Two of these vanes slide in one slot through the rotor of a vacuum pump and sweep gas round its chamber. A spring and centrifugal force keep their outer ends on the bore.

The rotor is 72 mm in diameter and turns at 1,400 rpm. Its slot is 9 mm wide and open from side to side. The chamber is an iron bore of 90 mm, centred 9 mm below the rotor's axis, and 26 mm long between ground iron plates. The spring pushes the two vanes apart at the middle of their length. It is 5 mm in outside diameter and 39 mm long when free, and coils round a loose pin, 3 mm in diameter and 30 mm long.

Up to 0.14 MPa acts across a vane. Everything runs in mineral oil at about 75 °C. Each pump takes two, so plan for 6,000 a year.

Phenolic laminate runs on oiled iron and is light. A vane weighs about 12 g, so at full reach it presses on the bore with 0.012 × 147² × 0.034 = 9 N; steel would press about six times as hard. The vanes are milled from sheet.

At the bottom of the bore a vane stands 54 − 36 = 18 mm out of the rotor. A height of 40 mm keeps 22 mm in the slot, yet the two heels never come closer than 7.9 mm. Gas then bends the vane with 18 × 26 × 0.14 = 66 N, only 1.7 MPa at the slot's mouth.

The tip has a 6 mm radius, because the vane leans up to 13° from square to the bore and the contact line wanders 1.4 mm to either side. Thickness is 8.94 mm and length 25.92 mm, for 0.06 and 0.08 mm of play.

A pocket 5.5 mm wide and 12 mm deep in the heel takes spring and pin. Two pockets and the smallest gap make 31.9 mm, so the 30 mm pin never jams.

The part in OpenSCAD (millimetres):

```openscad
// LV vane.

$fn = 96;

LV_L = 26;
VANE_T = 8.94;
VANE_H = 40;
VANE_TIP = 6;
POCKET_D = 5.5;
POCKET_L = 12;
LV_VANE_L = LV_L - 0.08;
LV_SPRINGS = [0];
eps = 0.01;

module vane_pockets(springs) {
    for (w = springs)
        translate([-eps, 0, w])
            rotate([0, 90, 0])
                cylinder(d = POCKET_D, h = POCKET_L + eps);
}

module vane_profile() {
    intersection() {
        hull()
            for (side = [-1, 1])
                translate([side * (VANE_H - VANE_TIP), 0])
                    circle(r = VANE_TIP);
        translate([0, -VANE_T / 2])
            square([2 * VANE_H, VANE_T]);
    }
}

module blade(length, springs) {
    difference() {
        linear_extrude(height = length, center = true)
            vane_profile();
        vane_pockets(springs);
    }
}

blade(LV_VANE_L, LV_SPRINGS);
```
